- Purpose: the tapering body length of a small aircraft that carries the fin and rear wing spar, and touches the grass first in a flared landing.
- Datum: x aft, y right, z up from the ground, in mm.
- Seams: x 522 (116 wide, z 6 to 120) and x 758 (60 wide, z 36 to 106). Each is glued to the next body length on three pins of 1.75 x 12 along x, half in each piece: at x 522 on y -53.9 and 53.9, z 65.7, and y 0, z 9.8; at x 758 on y -25.6 and 25.6, z 77.5, and y 0, z 40.5.
- Rear spar: 6 mm tube across at x 609, z 58; it must slide out. A wing root is glued to each side, and servo leads pass through.
- Fin: stands on the back from x 533, its root 11 thick and sloping 3.3 degrees down aft. Two 3 mm rods come down from it at 135 and 190 along the root, reaching 89 and 77 below it.
- Fin load: 16 N sideways, about 55 above the root.
- Motor leads run through the inside.
- Yearly need: 100.

The fin gives 16 x 55 = 880 N mm at its root, too much for a glue line on a thin back. Its two rods therefore run deep into the body, each held in a conical socket under the back and another at its foot. Shared equally, the bending in a 3 mm rod is 440 / 2.65 = 166 MPa, which carbon carries.

I print the shell in PA12 powder, because sockets, ribs and sleeve lie inside a closed taper. The skin is 0.75 mm with crossed ribs on the sides.

The belly gets a 7 mm high keel over its whole length and three frames, at x 569, 616 and 690, to back the skin where it lands.

The rear spar runs in a 6.3 mm bore. The sleeve continues 10 mm into each wing root as an 8.5 mm spigot, and a 4 mm peg at x 688 clocks the root. Windows in the sides let the leads through.

CAD program (CadQuery, mm):

```python
"""Rear fuselage."""

import math
import cadquery as cq

SKIN = 0.75
FLANGE, FLANGE_WIDTH = 0.8, 3.5  # glue face at each seam
RIB_DEPTH = 3.5  # crossed ribs inside the skin
PLAY = 0.3
PIN_D, PIN_LENGTH, PIN_INSET = 1.75, 12, 4  # seam pins
PIN_ANGLES = (12, 168, 270)
PILOT_WALL, PILOT_LAP = 1.1, 10  # a spar's sleeve runs on across a glued seam, into a socket
HULL = [(6, 19, 60, 82, 71), (10, 29, 53, 85, 68), (18, 37, 46, 89, 65), (35, 46, 38, 95, 62), (70, 59, 24, 106, 57),
        (115, 72, 9, 118, 52), (185, 79, 1, 129, 48), (270, 78, 0.4, 134, 47), (390, 73, 0.4, 131, 47), (490, 62, 4, 122, 50),
        (590, 50, 11, 115, 56), (685, 39, 22, 110, 63), (755, 30, 36, 106, 70), (795, 28, 41, 103, 72), (822, 26, 49, 100, 74)]
FULL_ABOVE, FULL_BELOW = 2.7, 3.8  # 2 is an ellipse, 6 nearly a square
SEAMS = (522, 758)
SPINE = 1.2
TAIL_KEEL, TAIL_FRAMES, TAIL_FRAME = 7, (569, 616, 690), 6  # inside the belly, where a flared landing touches first
WING_Z, CAMBER, EDGE = 57, 0.12, 0.9  # EDGE: thickness of a trailing edge
JOINT_Y = 151
ROOT = [(21, 305, 749, 42, 20), (45, 328, 742, 41, 20), (70, 358, 735, 39, 19), (83, 379, 731, 37, 18), (98, 402, 727, 34, 15),
        (108, 414, 724, 32, 12), (122, 425, 720, 29, 7), (137, 431, 715, 26, 3), (JOINT_Y, 433, 711, 25, 1)]
MID_RIB_Y = 104
ROOT_FLANGE = 8
ROOT_WINDOWS = ((541, 586), (630, 662))
PEGS = ((688, WING_Z),)
PEG_D = 4
PEG_LENGTH = 4
REAR_SPAR_X = 609
REAR_SPAR_Z = 58
REAR_SPAR_D = 6
REAR_SPAR_LENGTH = 440
SPAR_END = 1.5
FIN_X, FIN_Z, FIN_SLOPE = 533, 120, 3.3
FIN_AT = (cq.Location((FIN_X, 0, FIN_Z)) * cq.Location((0, 0, 0), (0, 1, 0), FIN_SLOPE)
          * cq.Location((0, 0, 0), (1, 0, 0), 90))  # x aft, y up the fin
FIN = [(0, 0, 273, 11, 0), (21, 44, 271, 10, 0), (53, 86, 267, 8.5, 0), (83, 111, 264, 7, 0), (106, 132, 262, 6, 0),
       (124, 156, 260, 4.5, 0), (135, 190, 259, 3, 0), (139, 236, 258, 1.5, 0)]
FIN_BLEND = (-4, -30, 275, 24, 0)  # the fin's foot runs out into the back
FIN_VENTS = ((84, 80, 6.6), (162, 36, 5.4), (203, 13, 4.2))  # place along the root, length, width
FIN_ROD_D, FIN_ROD_LENGTH, FIN_RODS = 3, 165, ((135, -89), (190, -77))  # place along the root, foot


def blend(rows, at):
    """The row at any place, on curves that pass through the given rows and never overshoot them."""
    rates = [[(v - u) / (b[0] - a[0]) for u, v in zip(a, b)] for a, b in zip(rows, rows[1:])]
    slopes = [rates[0], *([2 * p * q / (p + q) if p * q > 0 else 0 for p, q in zip(a, b)] for a, b in zip(rates, rates[1:])), rates[-1]]
    k = sum(at > row[0] for row in rows[1:-1])
    h = rows[k + 1][0] - rows[k][0]
    t = (at - rows[k][0]) / h
    return [(1 + 2 * t) * (1 - t) ** 2 * a + t * (1 - t) ** 2 * h * p + t * t * (3 - 2 * t) * b + t * t * (t - 1) * h * q
            for a, b, p, q in zip(rows[k], rows[k + 1], slopes[k], slopes[k + 1])]


def steps(first, last, count):
    return [first + (last - first) * k / count for k in range(count + 1)]


def curve(points, tangents=None):
    return cq.Edge.makeSpline(points, tangents=tangents, parameters=list(range(len(points))), scale=False)


def on_hull(x, angle, inset=0.0):
    """A point of the fuselage at x, so many degrees up from the right side, and inset under the skin."""
    c, s = math.cos(math.radians(angle)), math.sin(math.radians(angle))
    n = FULL_ABOVE if s > 0 else FULL_BELOW
    r = (abs(c) ** n + abs(s) ** n) ** (-1 / n)

    def at(place):
        _, half, belly, back, mid = blend(HULL, place)
        high = back - mid if s > 0 else mid - belly
        normal = cq.Vector(0, math.copysign(abs(c) ** (n - 1), c) / half, math.copysign(abs(s) ** (n - 1), s) / high)
        return cq.Vector(x, half * r * c, mid + high * r * s), normal.normalized()

    point, normal = at(x)
    slope = (at(x + 1)[0] - at(x - 1)[0]).dot(normal) / 2
    return point - normal * (inset * math.hypot(1, slope))


def section(x, inset=0.0):
    halves = []
    for start, way in ((0, 1), (180, -1)):
        rise = (on_hull(x, start + 1, inset) - on_hull(x, start, inset)).Length * 15
        halves.append(curve([on_hull(x, a, inset) for a in steps(start, start + 180, 12)],
                            [cq.Vector(0, 0, way * rise), cq.Vector(0, 0, -way * rise)]))
    return cq.Wire.assembleEdges(halves)


def hull(inset=0.0):
    """This length of the fuselage, solid."""
    return cq.Solid.makeLoft([section(x, inset) for x in steps(*SEAMS, 3)])


def surface(row, s, side, camber=0.0, wall=0.0):
    """Height of a reflexed section's upper or lower side at the fraction s of its chord, or of the room inside its wall."""
    _, lead, trail, thick, droop = row

    def outside(s):
        half = 5 * thick * (0.2969 * math.sqrt(s) - 0.126 * s - 0.3516 * s ** 2 + 0.2843 * s ** 3 - 0.1036 * s ** 4) + EDGE / 2 * s
        return camber * (trail - lead) * s * (1 - s) * (0.75 - s) - droop * (1 - s) ** 5 + side * half

    slope = (outside(s * 1.01) - outside(s * 0.99)) / (0.02 * s * (trail - lead)) if wall else 0
    return outside(s) - side * wall * math.hypot(1, slope)


def foil(row):
    """A wing section across y."""
    y, lead, trail, *_ = row
    places = [u * u for u in steps(0, 1, 9)]
    upper, lower = ([cq.Vector(lead + s * (trail - lead), y, surface(row, s, side)) for s in places] for side in (1, -1))
    return cq.Wire.assembleEdges([curve(upper), cq.Edge.makeLine(upper[-1], lower[-1]), curve(lower[::-1])])


def block(x0, x1, y0=-600, y1=600, z0=-50, z1=300):
    return cq.Solid.makeBox(x1 - x0, y1 - y0, z1 - z0, cq.Vector(x0, y0, z0))


def bar(start, way, d, length):
    return cq.Solid.makeCylinder(d / 2, length, cq.Vector(start), cq.Vector(way))


def collar(start, way, d0, d1, length):
    return cq.Solid.makeCone(d0 / 2, d1 / 2, length, cq.Vector(start), cq.Vector(way))


def extruded(wire, way):
    return cq.Solid.extrudeLinear(cq.Face.makeFromWires(wire, []), cq.Vector(way))


def prism(points, way):
    return extruded(cq.Wire.makePolygon([cq.Vector(point) for point in points], close=True), way)


def web(start, end, way):
    """A thin wall on the line from start to end, drawn out along way."""
    start, end = cq.Vector(start), cq.Vector(end)
    side = (end - start).cross(cq.Vector(way)).normalized() * (SKIN / 2)
    return prism([start - side, end - side, end + side, start + side], way)


def both(*shapes):
    """Each shape and its image on the left."""
    return [*shapes, *(shape.mirror("XZ") for shape in shapes)]


def group(*shapes):
    """The solids of all the shapes, on one workplane."""
    return cq.Workplane().newObject([solid for shape in shapes for solid in shape.Solids()])


def pin_hole(centre):
    return bar(centre - cq.Vector(PIN_LENGTH / 2 + 0.4, 0, 0), (1, 0, 0), PIN_D + PLAY, PIN_LENGTH + 0.8)


def spar_hole(x, z, d, length):
    return bar((x, -length / 2 - SPAR_END, z), (0, 1, 0), d + PLAY, length + 2 * SPAR_END)


def pilot_d(d):
    return d + PLAY + 2 * PILOT_WALL


def spigot(x, z, d, first, last):
    """Along y, with a lead-in at its last end."""
    return cq.Workplane("XZ", origin=(x, first, z)).circle(d / 2).extrude(first - last).faces(">Y").edges().chamfer(0.3).val()


def side_at(x):
    return blend(HULL, x)[1]


def root_window(span):
    """Through the fuselage's side; the leads pass here. It has two round ends, and keeps its rim from the skin's face."""
    ends = []
    for x in span:
        row = blend(ROOT, side_at(x))
        top, bottom = (WING_Z + surface(row, (x - row[1]) / (row[2] - row[1]), side, CAMBER, ROOT_FLANGE) for side in (1, -1))
        ends.append((cq.Vector(x, (top + bottom) / 2, 0), (top - bottom) / 2))
    (a, front), (b, rear) = ends
    way = (b - a).normalized()
    c = (front - rear) / (b - a).Length
    rise = cq.Vector(-way.y, way.x, 0) * math.sqrt(1 - c * c)
    up, down = way * c + rise, way * c - rise
    start, over = a + down * front, b + up * rear
    return (
        cq.Workplane("XZ")
        .moveTo(start.x, start.y)
        .threePointArc(a - way * front, a + up * front)
        .lineTo(over.x, over.y)
        .threePointArc(b + way * rear, b + down * rear)
        .close()
        .extrude(-MID_RIB_Y)
        .val()
    )


def flange(x, way):
    """The glue face at a seam; way points into the piece."""
    opening = extruded(section(x + way * FLANGE, FLANGE_WIDTH), (4 * way, 0, 0)).translate(cq.Vector(-3 * way, 0, 0))
    return block(*sorted((x - way, x + way * FLANGE))).cut(opening)


def pin_boss(x, way, angle):
    """Carries a seam pin, and runs out into the skin."""
    centre = on_hull(x, angle, PIN_INSET)
    out = (on_hull(x, angle) - centre).normalized()
    along, across, inner = cq.Vector(way, 0, 0), out.cross(cq.Vector(1, 0, 0)), centre - out * 2.3
    corners = [inner - along, inner + along * 7.6, inner + along * 14 + out * 13, inner - along + out * 13]
    return prism([corner - across * 2.3 for corner in corners], across * 4.6)


def crossed(first, last, low, high):
    """Walls that cross between low and high on the sides."""
    places = steps(first, last, max(1, round((last - first) / 85)))
    walls = [web((a, -100, u), (b, -100, v), (0, 200, 0))
             for a, b in zip(places, places[1:]) for u, v in ((low, high), (high, low))]
    return walls[0].fuse(*walls[1:])


def spar_sleeve(x, z, d):
    """The spar slides through it; two collars spread its load into the fuselage wall."""
    half = side_at(x) + 2
    return bar((x, 1 - half, z), (0, 1, 0), d + PLAY + 2 * SKIN, 2 * half - 2).fuse(*both(collar((x, half, z), (0, -1, 0), d + 14, d + 3, 6)))


def root_spigots(x, z, d):
    """The spar's sleeve runs on into each wing root, and takes the wing's pull in shear; a peg clocks the root."""
    pegs = [spigot(place, high, PEG_D, side_at(place) - 5, side_at(place) + PEG_LENGTH) for place, high in PEGS]
    return both(spigot(x, z, pilot_d(d), side_at(x) - 5, side_at(x) + PILOT_LAP), *pegs)


def spine(first, last, high):
    """A keel on the middle of the belly."""
    top = [(x, -SPINE / 2, blend(HULL, x)[2] + high) for x in steps(first, last, 6)]
    return prism([(first, -SPINE / 2, -1), *top, (last, -SPINE / 2, -1)], (0, SPINE, 0))


def belly_frame(x):
    opening = extruded(section(x, TAIL_FRAME), (2, 0, 0)).translate(cq.Vector(-1, 0, 0))
    return block(x - SKIN / 2, x + SKIN / 2, -80, 80, z1=blend(HULL, x)[4] - 5).cut(opening)


def fin_pad():
    return cq.Solid.makeLoft([foil(FIN_BLEND), foil(FIN[0])], True).moved(FIN_AT).intersect(block(*SEAMS))


def fin_bores():
    """In the fin's own frame."""
    return [bar((x, foot - 0.3, 0), (0, 1, 0), FIN_ROD_D + PLAY, FIN_ROD_LENGTH + 0.8) for x, foot in FIN_RODS]


def fin_vents(first, last):
    """Slots in the pad under the fin's foot, which let its powder out; in the fin's own frame."""
    return [cq.Workplane("XZ", origin=(x, first, 0)).slot2D(length, wide).extrude(first - last).val()
            for x, length, wide in FIN_VENTS]


ribs = crossed(SEAMS[0] + 34, SEAMS[1] - 20, 42, 94).cut(hull(RIB_DEPTH))
sockets = [collar((x, y, 0), (0, way, 0), 11, 6, 9).moved(FIN_AT) for x, foot in FIN_RODS for y, way in ((1, -1), (foot - 5, 1))]
belly = [spine(*SEAMS, TAIL_KEEL), *map(belly_frame, TAIL_FRAMES)]
ends = [(SEAMS[0], 1), (SEAMS[1], -1)]

# The hollow, less its flanges, pin bosses and fittings.
hollow = (
    cq.Workplane(obj=hull(SKIN))
    .cut(group(*(flange(x, way) for x, way in ends)))
    .cut(group(*(pin_boss(x, way, angle) for x, way in ends for angle in PIN_ANGLES)))
    .cut(group(ribs))
    .cut(group(*belly))
    .cut(group(*sockets, spar_sleeve(REAR_SPAR_X, REAR_SPAR_Z, REAR_SPAR_D)))
)
room = max(hollow.solids().vals(), key=lambda solid: solid.Volume())

seam_holes = [pin_hole(on_hull(x, angle, PIN_INSET)) for x in SEAMS for angle in PIN_ANGLES]
body = (
    cq.Workplane(obj=hull())
    .union(group(fin_pad()))
    .union(group(*root_spigots(REAR_SPAR_X, REAR_SPAR_Z, REAR_SPAR_D)))
    .cut(group(room))
    .cut(group(*both(*map(root_window, ROOT_WINDOWS)), *(vent.moved(FIN_AT) for vent in fin_vents(-5, 1))))
    .cut(group(spar_hole(REAR_SPAR_X, REAR_SPAR_Z, REAR_SPAR_D, REAR_SPAR_LENGTH),
               *(bore.moved(FIN_AT) for bore in fin_bores()), *seam_holes))
)

result = body
```
